- What it does: closes the top of a pool robot over its debris basket, and lets the pump's jet out. The owner opens it by hand, 58° up about an axis at y 90, z 208.
- Datum: x from the middle, y forward, z from the ground (mm).
- Seam: climbs along the shell from z 170 at y -195 to z 201 at y 0, then over a ledge of the deck to z 205 at y 46, where the deck rises in an edge that leans 30° forward.
- Basket rim: 208 x 130, centred on y -91, at z 193.5 there and rising 6° forward. Little water may pass over it.
- Pump outlet: axis x 0, y 17; guard 58 inside, top at z 220.
- Two hinge arms end in pads at z 211, with holes at (109, 14), (93, 28), (-93, 14) and (-109, 28).
- A catch bears at z 186.5, with holes at (±14, -172). It hangs in a recess in the shell's rear, about 10 deep, over 100 wide at z 144 and open from z 121 up to the seam.
- Load: at most 0.05 bar of suction over the basket, 135 N downward.
- Sun, chlorine; trapped air must escape. 20,000 a year.

Sun and chlorine on a large visible panel point to ASA, injection moulded, with the parting along the lid's own edge.

- The skin is 2.5 thick, crowned, with a 5 mm radius round the top.
- A rib follows the basket's outline and ends 0.4 above its rim. That leaves a narrow leak but lets the lid close without a rubber seal.
- Four ribs run fore and aft over the basket, against the 135 N of suction. They stop short of the front, so air can pass round them to three 1.6 holes. One, at (0, -30), is by the ceiling's highest point, at the front in the middle. The other two, at (±69, -56), lie about 3 lower, and alone would leave about 8 cm³ of air trapped there.
- The outlet is 59.2 at its foot and flares upward. Its collar ends at z 221.2, 1.2 clear of the guard.
- Bosses for the arms stand on thin spines that spread the hinge load into the skin.
- A tab at the rear covers the catch, whose two bosses stand just in front of it.
- Gaps are 0.4 to the shell, 0.4 to 0.5 over the deck's ledge and 0.6 to its leaning edge.

The model, in CadQuery:

```python
"""Lid."""

import math
import cadquery as cq

WALL, GAP, EDGE_R = 2.5, 0.3, 5  # usual wall, gap at seams, radius round the top
SCREW, PILOT = 2.9, 2.3  # tapping screw and its cored hole
PUMP_Y = 17
OUTLET_D = 60
GUARD_Z = 220
TAB = [(46, 144), (60, 175), (60, 200)]
TAB_R = 18
CATCH_SCREW = (14, -172)
CATCH_Z = 186.5
LID_FRONT = (46, 205.2)
LID_LEAN = 30
ARM_X = 101
ARM_TOP_Z = 211
ARM_SCREWS = [(8, 14), (-8, 28)]
BASKET = (104, -156, -26, 25)  # half width, y, y and radius
BASKET_RIM_Z = 193.5
BASKET_TILT = 6
BOW_Y = -91
LID_RIBS = (25, 62)
BEVEL_REAR = [
    ((0, -203, 140), (0, -196, 169), (0, -187, 188)),
    ((55, -202, 140), (52, -195, 170), (46, -186, 188)),
    ((102, -198, 144), (93, -190, 173), (82, -182, 190)),
    ((138, -187, 155), (124, -179, 178), (104, -174, 194)),
    ((152, -167, 167), (138, -163, 183), (114, -160, 198)),
    ((154, -143, 170), (142, -139, 186), (116, -136, 204)),
    ((153, -102, 172), (141, -100, 190), (116, -99, 210)),
    ((154, -53, 173), (139, -53, 195), (116, -53, 215)),
    ((156, 0, 174), (136, 0, 201), (116, 0, 220))]
BEVEL_NOSE = [((156, 58, 178), (134, 57, 205), (117, 56, 223)), ((150, 113, 189), (133, 108, 208), (116, 104, 225)),
              ((131, 156, 201), (118, 144, 214), (104, 133, 227)), ((97, 175, 206), (88, 162, 218), (79, 148, 229)),
              ((52, 183, 209), (48, 169, 220), (44, 155, 230)), ((0, 186, 211), (0, 172, 221), (0, 157, 231))]
CROWN = [(-208, 170, 44, 170, 172), (-186, 188, 49, 188, 188), (-168, 200, 56, 199, 196), (-150, 209, 61, 207.5, 201), (-128, 216, 65, 214, 205), (-104, 220, 68, 218, 209),
         (-78, 222, 69, 220.5, 212.5), (-50, 223.5, 69, 222, 215.5), (-20, 225, 70, 223.5, 218.5), (10, 226.5, 70, 224.5, 220.5), (40, 228, 70, 226, 222.5), (70, 229, 70, 227, 224),
         (100, 230, 70, 228, 225), (130, 230.5, 70, 228.5, 225.5), (160, 230.5, 70, 228.5, 225.5), (196, 230, 70, 228, 225)]
SEAM = [(-235, 140), (-210, 159), (-195, 170), (-178, 178), (-150, 185), (-100, 190.5), (-50, 196), (0, 201), (60, 206.5)]  # y, z of the lid's seam
CROWN_X = (0, 28, 49, 62, 68, 73, 80, 95, 120, 175)  # spacing of the points across the top
SIDES = (1, -1)


def tan(degrees):
    return math.tan(math.radians(degrees))


def tapered(x0, x1, y0, y1, a, b, draft, r=0, grow=0):
    """A block from a up to b, offset outward by grow at a, narrowing by draft degrees."""
    def level(z, grow):
        sketch = cq.Sketch().rect(x1 - x0 + 2 * grow, y1 - y0 + 2 * grow)
        if r:
            sketch = sketch.vertices().fillet(r + grow)
        return sketch.moved(cq.Location(cq.Vector((x0 + x1) / 2, (y0 + y1) / 2, z)))

    return cq.Workplane("XY").placeSketch(level(a, grow), level(b, grow - (b - a) * tan(draft))).loft(ruled=True)


def stepped(at, *steps):
    """A solid round body through steps (z, diameter)."""
    profile = [(0, steps[0][0]), *((d / 2, z) for z, d in steps), (0, steps[-1][0])]
    return cq.Workplane("XZ", origin=(*at, 0)).polyline(profile).close().revolve(360, (0, 0), (0, 1))


def pin(at, a, b, d, draft=0):
    """A boss or hole, d across at a, narrowing toward b by draft degrees."""
    return stepped(at, (a, d), (b, d - 2 * abs(b - a) * tan(draft)))


def pilot(at, mouth, floor):
    """The cored hole for a tapping screw, with its lead-in."""
    return stepped(at, (mouth - 0.2, PILOT + 1.2), (mouth + 0.4, PILOT), (floor, PILOT - min((floor - mouth) * 0.018, 0.7)))


def ceiling(room, x, y):
    line = cq.Edge.makeLine(cq.Vector(x, y, 150), cq.Vector(x, y, 260))
    return max(v.Z for v in line.intersect(room).Vertices())


def ring(half):
    """A closed symmetric curve through stations from the rear's middle to the nose's."""
    points = half + [cq.Vector(-p.x, p.y, p.z) for p in half[-2:0:-1]]
    return cq.Wire.assembleEdges([cq.Edge.makeSpline(points, periodic=True, parameters=[float(i) for i in range(len(points) + 1)])])


def bezier(points, t):
    return points[0] if len(points) == 1 else bezier([a + (b - a) * t for a, b in zip(points, points[1:])], t)


def arch(low, seam, high, under=0.0, over=1.0):
    """Bezier points of the arch through three points, from under to over along it."""
    low, seam, high = cq.Vector(low), cq.Vector(seam), cq.Vector(high)
    t = (seam - low).Length / ((seam - low).Length + (high - seam).Length)
    points = [low, (seam - low * (1 - t) ** 2 - high * (t * t)) * (1 / (2 * t * (1 - t))), high]
    return [bezier(points, under), bezier([bezier(points[:2], under), bezier(points[1:], under)], over), bezier(points, over)]


def offset_rings(stations, inset):
    """Stations of four rings up the band, inset from the skin."""
    last = len(stations) - 1

    def point(k, t):
        at = lambda j, u: bezier(stations[j], u)
        if k in (0, last):
            run = cq.Vector(1 if k == 0 else -1, 0, 0)
        else:
            run = (at(k + 1, t) - at(k, t)).normalized() + (at(k, t) - at(k - 1, t)).normalized()
        normal = run.cross(at(k, t + 0.01) - at(k, t - 0.01)).normalized()
        return at(k, t) - normal * inset

    return [[point(k, i / 3) for k in range(last + 1)] for i in range(4)]


def lofted(rings, low, high):
    """The solid inside a band of rings, closed straight down to low and up to high."""
    level = lambda points, z: [cq.Vector(p.x, p.y, z) for p in points]
    foot, top = level(rings[0], low), level(rings[-1], high)
    faces = [cq.Face.makeFromWires(ring(foot)), cq.Face.makeFromWires(ring(top))]
    for band in ([foot, rings[0]], rings, [rings[-1], top]):
        skin = cq.Solid.makeLoft([ring(r) for r in band], len(band) == 2)
        faces += [f for f in skin.Faces() if f.geomType() != "PLANE"]
    return cq.Solid.makeSolid(cq.Shell.makeShell(faces)).fix()


def bevel(inset=0):
    """The sloping band round lid and deck."""
    stations = [arch(*row, -0.15, 1.12) for row in BEVEL_REAR + BEVEL_NOSE]
    return lofted(offset_rings(stations, inset), 125, 245 + inset)


def crown(inset=0):
    """The top: a crowned middle panel, and a shoulder that falls away on each side of it."""
    sections = []
    for k, (y, middle, half, crease, edge) in enumerate(CROWN):
        near = CROWN[max(k - 1, 0):k + 2]
        drop = inset * math.hypot(1, (near[-1][1] - near[0][1]) / (near[-1][0] - near[0][0]))
        wing = [cq.Vector(half, y, crease), cq.Vector(half + 22, y, crease - 0.95 * (crease - edge)),
                cq.Vector(130, y, edge - 0.1 * (crease - edge)), cq.Vector(175, y, edge - 0.45 * (crease - edge) - 2)]
        right = [*(cq.Vector(half * f, y, middle - (middle - crease) * f * f) for f in (0, 0.4, 0.7, 0.88, 0.97)),
                 *(bezier(wing, t) for t in (0.04, 0.13, 0.3, 0.55, 1))]
        points = [cq.Vector(s * p.x, y, p.z - drop) for s, part in ((-1, right[:0:-1]), (1, right)) for p in part]
        foot = [points[-1], cq.Vector(175, y, 100 - inset), cq.Vector(-175, y, 100 - inset), points[0]]
        top = cq.Edge.makeSpline(points, parameters=[float(175 + s * x) for s, part in ((-1, CROWN_X[:0:-1]), (1, CROWN_X)) for x in part])
        sections.append(cq.Wire.assembleEdges([top, *(cq.Edge.makeLine(a, b) for a, b in zip(foot, foot[1:]))]))
    return cq.Solid.makeLoft(sections).fix()


def dome(inset=0):
    """Lid and deck as one body, before they are parted."""
    body = bevel(inset).intersect(crown(inset)).clean().Solids()[0]
    if inset:
        return body
    return body.fillet(EDGE_R, max(body.Faces(), key=lambda f: f.Center().z).Edges())


def shelled(body, room):
    """A body less the room inside it; both stand on one plane, where it stays open."""
    (foot, *skin), (mouth, *lining) = (sorted(b.Faces(), key=lambda f: max(v.Z for v in f.Vertices())) for b in (body, room))
    rim = cq.Face.makeFromWires(foot.outerWire(), [mouth.outerWire()])
    return cq.Solid.makeSolid(cq.Shell.makeShell([*skin, *lining, rim]))


def basket_plane(z, thick):
    """A slab that slopes as the basket's rim does, from z upward."""
    slab = cq.Workplane("XY", origin=(-200, -260, z)).box(400, 320, thick, centered=False)
    return slab.rotate((0, BOW_Y, BASKET_RIM_Z), (1, BOW_Y, BASKET_RIM_Z), BASKET_TILT)


# x, y and foot of each boss under the lid
arm_bosses = [(s * ARM_X + x, y, ARM_TOP_Z) for s in SIDES for x, y in ARM_SCREWS]
lid_bosses = arm_bosses + [(s * CATCH_SCREW[0], CATCH_SCREW[1], CATCH_Z) for s in SIDES]


def lid_hollow(room):
    """The room under the lid, less its ribs, bosses and the outlet's collar."""
    half, y0, y1, r = BASKET
    seal = (
        tapered(-half, half, y0, y1, 180, 235, -0.5, r, 0.2)
        .cut(tapered(-half, half, y0, y1, 180, 235, 0.5, r, -1))
        .cut(basket_plane(BASKET_RIM_Z - 30, 30.4))
    )  # closes the basket
    for x in [s * x for x in LID_RIBS for s in SIDES]:  # they run uphill and end short, so that air finds the vents
        rib = tapered(x - 0.6, x + 0.6, y0 + 0.5, y1 - 7, 180, 235, -0.5)
        seal = seal.union(rib.cut(basket_plane(BASKET_RIM_Z - 30, 40)))
    spines = [tapered(x - 0.65, x + 0.65, -20, 40, ARM_TOP_Z + 1.3, 235, -0.5) for x, _, _ in arm_bosses]  # they spread the arms' load
    collar = pin((0, PUMP_Y), GUARD_Z + 1.2, 235, OUTLET_D + 3, -2)
    bosses = [pin((x, y), z, 235, 2 * SCREW + 0.4, -0.6) for x, y, z in lid_bosses]
    return room.cut(*(body.val() for body in (*spines, seal, collar, *bosses)))


# What is not lid: the shell's place, but for the tab, and the deck's
tab = (
    cq.Workplane("XZ", origin=(0, -180, 0))
    .polyline(TAB + [(-x, z) for x, z in reversed(TAB)])
    .close()
    .extrude(50)
    .edges("|Y")
    .edges("<Z")
    .fillet(TAB_R)
)
below = (
    cq.Workplane("YZ", origin=(-250, 0, 0))
    .spline([(y, z + GAP + 0.1) for y, z in SEAM])
    .lineTo(SEAM[-1][0], 0)
    .lineTo(SEAM[0][0], 0)
    .close()
    .extrude(500)
    .cut(tab)
)
front_y, front_z = LID_FRONT[0] - 0.6, LID_FRONT[1]
deck = (
    cq.Workplane("YZ", origin=(-250, 0, 0))
    .polyline([(front_y - 100 * tan(LID_LEAN), front_z - 100), (250, front_z - 100),
               (250, front_z + 55), (front_y + 55 * tan(LID_LEAN), front_z + 55)])
    .close()
    .extrude(500)
)

outlet = stepped((0, PUMP_Y), (214, OUTLET_D - 1.4), (223, OUTLET_D - 0.6), (232, OUTLET_D + 4))
air_holes = [pin(p, 212, 230, 1.6) for p in [(0, -30), (69, -56), (-69, -56)]]  # the first by the ceiling's highest point

room = dome(WALL)
pilots = [pilot((x, y), z, ceiling(room, x, y) + 0.4) for x, y, z in lid_bosses]

lid = shelled(dome(), lid_hollow(room))
lid = lid.cut(*(tool.val() for tool in (below, deck, outlet, *air_holes, *pilots))).clean()

result = cq.Workplane(obj=lid)
```
